Main housing of a robot's magnetic gripper; 200 a year. Heights run up the tool axis from the contact faces, in mm.
- Magnet unit: 31 × 38 tenon, corners R4.5, from 25.1 to 38.1, with a shoulder at 25.1. At height 33 the +y side has an M4 countersunk screw at x 7.5 and a 3 mm pin at x −7.5; the −y side has them reversed.
- Drive: plate 30.6 × 35.6 with screw heads to 55.6; sensor boards out to y ±17.7; gearbox Ø26 to 88.1; motor Ø22 to 141.1.
- Control board at 144.1, screws at x ±23.5, y ±23, with a lid over it.
- Wrist adapter, Ø80, at 161.1: M4 threads on a 70 circle at ±22.5° and ±157.5°, driven from below; 4 mm dowels on a 60 circle at −27.5° and 152.5°.
- A 5 mm cable, plugs already fitted, enters at −x. Two 4.2 mm lamps show outside.
- Loads at height 0: 177 N sideways, 553 N down.
- The lowest 70 mm must pass 45 × 55.

One piece of 6061-T6 carries everything from the tenon to the adapter. It starts as turned bar for the 80 mm head; milling from both ends then gives the neck, flare and pockets.

The neck is 35 × 46 mm round a 31.1 mm wide bore, so its side walls are 1.95 mm. At 80 mm up, 177 N bends it by 14.2 Nm; over about 4,800 mm³ that is 3 MPa. The tight-cornered socket runs up to 57.1 to clear the drive plate and its screw heads. Above it the bore has R8.5 corners, for a stouter cutter, and meets the top pockets at 96.1.

A smooth flare joins neck and head. Under the head, a cove on each side leaves a shoulder 48.5 mm wide, so a key reaches the four M4 screws from below. Their heads seat at 136.1. The cable channel is open at the top, since a plug would not pass a 5 mm hole. Each lamp sits in a stepped hole through the shoulder.

CAD program (CadQuery, mm):

```python
"""Body."""

import math
import cadquery as cq

PITCH = {2: 0.4, 2.5: 0.45, 3: 0.5, 4: 0.7, 6: 1}
CLEAR = {2: 2.2, 2.5: 2.7, 3: 3.4, 4: 4.5, 6: 6.6}
SUNK_HEAD = {3: (6.72, 2), 4: (8.96, 2.5)}
LEAD_IN, PRESS, REAM_ROOM = 0.3, 0.02, 0.6
NOSE_W, NOSE_L = 31, 46
SHOE_T = 5
SEAT_L = NOSE_L - 2 * SHOE_T
BODY_Z = 25.1
HOUSING_R = 4.5
TENON_L = 38
CROSS_X = 7.5
CROSS_Z = 33
CROSS_PIN_D = 3
BOND = 0.1
NECK_W, NECK_R = 35, 2
FLARE_Z, SHOULDER_Z, HEAD_Z, BODY_TOP = 80.1, 110.1, 124.1, 161.1
FLARE_EASE, FLARE_ROWS = 22, 16
SHOULDER_W, HEAD_D, COVE_R, EDGE_R = 48.48, 80, 5, 1
HEAD_SCREW_R, HEAD_SCREW_ANGLES = 35, (22.5, 157.5, 202.5, 337.5)
HEAD_SCREW_Z, HEAD_CBORE_D = 136.1, 7.5
DOWEL_D = 4
DOWEL_DEPTH = 8
DOWEL_R = 30
DOWEL_ANGLE = -27.5
LAMP_Z, LAMP_ANGLES, LAMP_D = 119.3, (255.5, 265.5), 4.2
LAMP_HEAD_L = 2
LAMP_HOLE_D = 3.6
LAMP_HOLE_L = 9
SOCKET_PLAY, SOCKET_TOP = 0.1, 57.1
BORE_R = 8.5  # corners of the deep neck bore
SUMP_W, SUMP_L, SUMP_Z = 33, 48, 96.1
WELL_W, WELL_L, WELL_R, WELL_Z = 40, 58, 6.5, 104.1
DUCT_W, DUCT_L = 20, 72  # the leads pass the board's ends here
BOARD_Z, COVER_Z = 144.1, 156.8
RECESS_R, LEDGE_W, CORNER_R = 38.5, 2, 3.5
PAD_X, PAD_Y, PAD_R = 22.6, 18.2, 5
COVER_SCREW_R, COVER_SCREW_ANGLES, LOBE_R = 35, (67.5, 112.5, 247.5, 292.5), 3.1
BOARD_SCREW_X, BOARD_SCREW_Y, SMALL_THREAD = 23.5, 23, 6
RELIEF_X, RELIEF_W, RELIEF_L, RELIEF_R, RELIEF_Z = 30.6, 12, 16, 4.5, 128.1
CABLE_D = 5
CABLE_Z = 157.6
CABLE_SLOPE = 15
GROMMET_WAIST = 8
GROMMET_X = -37
KEEPER_W, KEEPER_L, KEEPER_R, KEEPER_Z = 4.5, 17, 2.2, 151.1
CLAMP_X = -26.8
CLAMP_Z = 157.8
CLAMP_W = 8
CLAMP_L = 18
CLAMP_SCREW_Y = 5.7
DROP_IN = 0.3


def polar(radius, angle):
    return radius * math.cos(math.radians(angle)), radius * math.sin(math.radians(angle))


def corners(x, y):
    return [(x, y), (-x, y), (-x, -y), (x, -y)]


HEAD_R = HEAD_D / 2
HEAD_SCREWS = [polar(HEAD_SCREW_R, a) for a in HEAD_SCREW_ANGLES]
INDEX_DOWELS = [polar(DOWEL_R, DOWEL_ANGLE + 90 * k) for k in range(4)]
BODY_DOWELS = INDEX_DOWELS[::2]
COVER_SCREWS = [polar(COVER_SCREW_R, a) for a in COVER_SCREW_ANGLES]
BOARD_SCREWS = corners(BOARD_SCREW_X, BOARD_SCREW_Y)
CLAMP_SCREWS = [(CLAMP_X, side * CLAMP_SCREW_Y) for side in (-1, 1)]
CABLE_WAY = cq.Plane(
    origin=(-HEAD_R, 0, CABLE_Z),
    xDir=(math.sin(math.radians(CABLE_SLOPE)), 0, math.cos(math.radians(CABLE_SLOPE))),
    normal=(-math.cos(math.radians(CABLE_SLOPE)), 0, math.sin(math.radians(CABLE_SLOPE))),
)
LAMP_SEATS = [
    cq.Plane(origin=(*polar(HEAD_R, a), LAMP_Z), xDir=(0, 0, 1), normal=(*polar(1, a), 0))
    for a in LAMP_ANGLES
]


def pole_face(side, z):
    """A plane that looks out of the north (-1) or south (1) side of the neck."""
    return cq.Plane(origin=(0, side * NOSE_L / 2, z), xDir=(-side, 0, 0), normal=(0, side, 0))


def level(z):
    return cq.Workplane("XY", origin=(0, 0, z))


def core_depth(d, thread):
    return thread + 2 * PITCH[d]


def flare_section(z, share):
    """The flare's outline: the neck's rectangle at share 0, the shoulder's flatted circle at 1."""
    def mix(neck, shoulder):
        return neck + (shoulder - neck) * share

    x, crown = mix(NECK_W, SHOULDER_W) / 2, mix(NOSE_L, HEAD_D) / 2
    y = mix(NOSE_L, math.sqrt(HEAD_D**2 - SHOULDER_W**2)) / 2
    outline = level(z).moveTo(x, -y).lineTo(x, y)
    if share:
        outline = (
            outline.threePointArc((0, crown), (-x, y))
            .lineTo(-x, -y)
            .threePointArc((0, -crown), (x, -y))
            .wire()
        )
    else:
        outline = outline.lineTo(-x, y).lineTo(-x, -y).close()
    wire = outline.val()
    return wire.fillet2D(mix(NECK_R, EDGE_R), wire.Vertices())


def flare_row(t):
    """Height and share on the S-curve that leaves the neck and meets the shoulder upright; t runs from 0 to 1."""
    rise = SHOULDER_Z - FLARE_Z
    z = 3 * t * (1 - t) ** 2 * FLARE_EASE + 3 * t**2 * (1 - t) * (rise - FLARE_EASE) + t**3 * rise
    return FLARE_Z + z, t**2 * (3 - 2 * t)


def body_head():
    """The round head, with a cove cut under it on each side for the long screws."""
    stem, arm = SHOULDER_W / 2, (HEAD_D + 0.05) / 2
    tee = (
        cq.Workplane("XZ", origin=(0, HEAD_D, HEAD_Z))
        .moveTo(-stem, -HEAD_R)
        .lineTo(stem, -HEAD_R)
        .lineTo(stem, -COVE_R)
        .tangentArcPoint((COVE_R, COVE_R))
        .lineTo(arm - COVE_R, 0)
        .tangentArcPoint((COVE_R, COVE_R))
        .lineTo(arm, HEAD_D)
        .lineTo(-arm, HEAD_D)
        .lineTo(-arm, COVE_R)
        .tangentArcPoint((COVE_R, -COVE_R))
        .lineTo(-stem - COVE_R, 0)
        .tangentArcPoint((COVE_R, -COVE_R))
        .close()
        .extrude(2 * HEAD_D)
    )
    head = (
        level(SHOULDER_Z)
        .cylinder(BODY_TOP - SHOULDER_Z, HEAD_R, centered=(True, True, False))
        .intersect(tee)
    )

    def on_barrel(edge):
        p = edge.positionAt(0.5)
        return abs(math.hypot(p.x, p.y) - HEAD_R) < 0.01 and SHOULDER_Z + 1 < p.z < HEAD_Z + COVE_R

    return head.edges().filter(on_barrel).fillet(EDGE_R)


def pocket(width, length, radius, floor, ceiling=BODY_TOP, x=0):
    return (
        cq.Workplane("XY", origin=(x, 0, floor))
        .rect(width, length)
        .extrude(ceiling - floor)
        .edges("|Z")
        .fillet(radius)
    )


def head_pocket(floor, inset, lobes=False):
    """The head's opening between its two screw pads, inset from the cover recess; lobes carry the cover screws."""
    room = level(floor).circle(RECESS_R - inset).extrude(BODY_TOP - floor)
    for side in (1, -1):
        room = room.cut(
            pocket(HEAD_D + 2 * inset, 2 * (PAD_Y + inset), PAD_R + inset, floor, x=side * (PAD_X + HEAD_R))
        )
    if lobes:
        room = room.cut(level(floor).pushPoints(COVER_SCREWS).circle(LOBE_R).extrude(BODY_TOP - floor))
    rim = room.faces(">Z").wires().val()
    rim = rim.offset2D(-CORNER_R)[0].offset2D(CORNER_R)[0]
    return level(BODY_TOP).add(rim).toPending().extrude(floor - BODY_TOP)


rows = [flare_row(k / FLARE_ROWS) for k in range(FLARE_ROWS + 1)]
flare = cq.Solid.makeLoft([flare_section(z, share) for z, share in rows])
body = (
    body_head()
    .union(cq.Workplane(obj=flare))
    .union(pocket(NECK_W, NOSE_L, NECK_R, BODY_Z, FLARE_Z))
)

# The body's pockets that open upward
body = (
    body.cut(head_pocket(COVER_Z, 0))
    .cut(head_pocket(BOARD_Z, LEDGE_W, lobes=True))
    .cut(pocket(WELL_W, WELL_L, WELL_R, WELL_Z))
    .cut(pocket(DUCT_W, DUCT_L, WELL_R, WELL_Z))
    .cut(pocket(SUMP_W, SUMP_L, BORE_R, SUMP_Z))
    .cut(pocket(RELIEF_W, RELIEF_L, RELIEF_R, RELIEF_Z, x=RELIEF_X))
    .cut(pocket(CLAMP_W + 2 * DROP_IN + KEEPER_R, CLAMP_L + 2 * DROP_IN, KEEPER_R, CLAMP_Z, x=CLAMP_X + KEEPER_R / 2))
    .cut(pocket(KEEPER_W, KEEPER_L, KEEPER_R, KEEPER_Z, x=GROMMET_X + KEEPER_W / 2))
)

# The body's pockets that open downward
socket_w = NOSE_W + SOCKET_PLAY
body = (
    body.cut(pocket(socket_w, TENON_L + SOCKET_PLAY, HOUSING_R, BODY_Z, SOCKET_TOP))
    .cut(pocket(socket_w, SEAT_L + SOCKET_PLAY, BORE_R, BODY_Z, SUMP_Z))
    .faces("<Z")
    .edges()
    .chamfer(LEAD_IN)
)

# A U round the cable, open at the body's top
slot = (
    cq.Workplane("YZ", origin=(GROMMET_X + 1, 0, CABLE_Z))
    .moveTo(-GROMMET_WAIST / 2, BODY_TOP - CABLE_Z)
    .lineTo(-GROMMET_WAIST / 2, 0)
    .threePointArc((0, -GROMMET_WAIST / 2), (GROMMET_WAIST / 2, 0))
    .lineTo(GROMMET_WAIST / 2, BODY_TOP - CABLE_Z)
    .close()
    .extrude(-GROMMET_WAIST)
)
body = body.cut(slot)

# The channel is open at the top, so the cable is laid in with both its plugs on
body = body.cut(cq.Workplane(CABLE_WAY).circle(CABLE_D / 2).extrude(-PAD_X))
body = body.cut(cq.Workplane(CABLE_WAY).center(PAD_X / 2, 0).rect(PAD_X, CABLE_D).extrude(-PAD_X))

body = (
    body.copyWorkplane(level(BODY_TOP))
    .pushPoints(HEAD_SCREWS)
    .hole(CLEAR[4], BODY_TOP - HEAD_SCREW_Z)
    .copyWorkplane(level(HEAD_SCREW_Z))
    .pushPoints(HEAD_SCREWS)
    .hole(HEAD_CBORE_D, HEAD_SCREW_Z - HEAD_Z + COVE_R)
)

# Blind dowel holes, with the pilot drill's room under the reamer
body = (
    body.copyWorkplane(level(BODY_TOP))
    .pushPoints(BODY_DOWELS)
    .cskHole(DOWEL_D - PRESS, DOWEL_D + 2 * LEAD_IN, 90, DOWEL_DEPTH)
    .pushPoints(BODY_DOWELS)
    .hole(round(DOWEL_D - PRESS - 0.2, 1), DOWEL_DEPTH + REAM_ROOM)
)

for screws, z in ((COVER_SCREWS, COVER_Z), (CLAMP_SCREWS, CLAMP_Z), (BOARD_SCREWS, BOARD_Z)):
    body = (
        body.copyWorkplane(level(z))
        .pushPoints(screws)
        .hole(2.5, SMALL_THREAD)
        .pushPoints(screws)
        .hole(2.5 - PITCH[2.5], core_depth(2.5, SMALL_THREAD))
    )

for seat in LAMP_SEATS:
    body = (
        body.copyWorkplane(cq.Workplane(seat))
        .pushPoints([(0, 0)])
        .hole(LAMP_D + BOND, LAMP_HEAD_L)
        .pushPoints([(0, 0)])
        .hole(LAMP_HOLE_D, LAMP_HOLE_L)
    )

for side in (-1, 1):
    body = (
        body.copyWorkplane(cq.Workplane(pole_face(side, CROSS_Z)))
        .pushPoints([(-CROSS_X, 0)])
        .cskHole(CLEAR[4], SUNK_HEAD[4][0], 90, SHOE_T)
        .pushPoints([(CROSS_X, 0)])
        .cskHole(CROSS_PIN_D, CROSS_PIN_D + 2 * LEAD_IN, 90, SHOE_T)
    )

result = body
```
